A lidar looks out through a slit round the top of our 450 mm square robot. This piece is the slit's dark floor. Datum: centre of the 439 mm square metal plate it lies on, x aft.

- Side covers: 450 mm square outside, R30 corners, ending 0.8 below datum. Hide their top edge.
- Lidar: 68 mm seat at (-170, 0), beam 26 up.
- Tapped M3 in the plate: (-190, ±120), (0, ±150), (150, ±120).
- Leave free: 9.5 mm screw heads at (±123, ±55/±165); 12 mm posts at (±146, ±145); 17 mm grommets at (179, ±111) and (156, ±194); a 190 × 266 mm hatch, R12, at the centre.
- Lamps stand on it out to y ±206.
- Other trim starts at x 192.3. Within y ±100 its hood also reaches forward over this piece to x 165, with its underside 2.2 above datum.

300 a year.

It is a wide, thin, shallow piece at 300 a year, so it is vacuum-formed from black ABS and its holes are routed. An injection tool of this size would cost far too much per piece.

The floor is 2.2 mm thick and lies flat on the plate. At the front and both sides it rises into a hollow rim, 12 mm high and about 14 mm wide. The rim reaches out to the covers' own outline and hides their edge. It stays 14 mm below the lidar's beam, and its inner foot leaves flat floor to about y 208 for the lamps. Its walls have 3 degrees of draft, and its top edges a 5 mm radius.

The back is cut off straight at x 191.7, 0.6 mm short of the next trim. The openings have 1 to 4 mm of play across: 12 mm over the screw heads, 14 mm round the posts, 72 mm round the lidar seat. The hatch gets 0.8 mm all round.

The part in build123d (millimetres):

```python
"""Slit floor."""

import functools
from build123d import *

SIDES = (-1, 1)


def pair(x, y):
    return [(x, -y), (x, y)]


def four(x, y, at=(0, 0)):
    return [(at[0] + i * x, at[1] + j * y) for i in SIDES for j in SIDES]


HALF = 225
CORNER = 30
GAP = 0.3
SEAM = 192
RIM_H, RIM_W, RIM_R, FLOOR_T = 12, 14, 5, 2.2
DRAFT = 3
SIDE_LIGHT_AT = (34, 194)
REAR_LIGHT_AT = (179, 154)
SIDE_STRIP = 240
SIDE_STRIP_X = 27
REAR_STRIP = 80
REAR_STRIP_Y = 160
STRIP_GAP, LIGHT_WAY_D = 9, 14  # each strip's wires go down beyond its end, through a grommet that passes their JST PH plug
LIGHT_WAYS = pair(REAR_LIGHT_AT[0], REAR_STRIP_Y - REAR_STRIP / 2 - STRIP_GAP) + pair(SIDE_STRIP_X + SIDE_STRIP / 2 + STRIP_GAP, SIDE_LIGHT_AT[1])
FLOOR_SCREWS = pair(-190, 120) + pair(0, 150) + pair(150, 120)
POSTS = four(146, 145)
POST_D = 12
UPPER_SCREW_X, UPPER_SCREWS_Y = 123, (-165, -55, 55, 165)
HATCH = (190, 266)
HATCH_R = 12
LIDAR_X = -170


def rounded_outline(corners):
    """A face through corners (x, y, radius)."""
    with BuildSketch() as outline:
        with BuildLine():
            Polyline(*[c[:2] for c in corners], close=True)
        make_face()
        for x, y, r in corners:
            if r:
                fillet(outline.vertices().sort_by_distance((x, y, 0))[0], r)
    face = outline.sketch.face()
    return face if face.normal_at().Z > 0 else -face


def shifted(points, by, closed=False):
    """A line of straights moved sideways, to its left."""
    out = []
    for k, p in enumerate(points):
        legs = [(points[k - 1], p)] * (closed or k > 0) + [(p, points[(k + 1) % len(points)])] * (closed or k < len(points) - 1)
        normals = [Vector(a[1] - b[1], b[0] - a[0]).normalized() for a, b in legs]
        move = (normals[0] + normals[-1]) * (by / (1 + normals[0].dot(normals[-1])))
        out.append((p[0] + move.X, p[1] + move.Y))
    return out


def plan(half, inset=0):
    """A plan that is symmetric about x, from the corners of its +y half, drawn in by inset."""
    corners = half + [(x, -y, r) for x, y, r in reversed(half)]
    return rounded_outline([(x, y, abs(c[2] - inset)) for (x, y), c in zip(shifted(corners, inset, True), corners)])


BODY_PLAN = [(HALF, HALF, CORNER), (-HALF, HALF, CORNER)]


@functools.cache
def rim_body(inset):
    """All that lies under the skin of the slit floor and its raised rim, or under a skin that lies inset deeper."""
    with BuildPart() as body:
        extrude(plan(BODY_PLAN, inset), RIM_H - inset, taper=DRAFT)
        with BuildSketch(Plane.XY.offset(RIM_H)):
            add(plan(BODY_PLAN, RIM_W - inset))
        extrude(amount=FLOOR_T - RIM_H - inset, taper=DRAFT, mode=Mode.SUBTRACT)
        extrude(plan(BODY_PLAN, inset), -FLOOR_T)
        fillet(body.edges().group_by(Axis.Z)[-1], RIM_R - inset)
        fillet(body.faces().filter_by(Axis.Z).sort_by(Axis.Z)[1].edges(), 2 + inset)
    return body.part


def hatch_outline(gap=0.8):
    return plan([(HATCH[0] / 2, HATCH[1] / 2, HATCH_R), (-HATCH[0] / 2, HATCH[1] / 2, HATCH_R)], -gap)


UPPER_SCREWS = [(s * UPPER_SCREW_X, y) for s in SIDES for y in UPPER_SCREWS_Y]
FLOOR_HOLES = [(FLOOR_SCREWS, 4), (LIGHT_WAYS, LIGHT_WAY_D + 4), (UPPER_SCREWS, 12), (POSTS, POST_D + 2), ([(LIDAR_X, 0)], 72)]

with BuildPart() as floor:
    add(rim_body(0))
    add(rim_body(FLOOR_T), mode=Mode.SUBTRACT)
    split(bisect_by=Plane.XY, keep=Keep.TOP)
    split(bisect_by=Plane.YZ.offset(SEAM - GAP), keep=Keep.BOTTOM)
    with BuildSketch():
        add(hatch_outline())
        for places, d in FLOOR_HOLES:
            with Locations(*places):
                Circle(d / 2)
    extrude(amount=FLOOR_T, mode=Mode.SUBTRACT)

result = floor.part
```
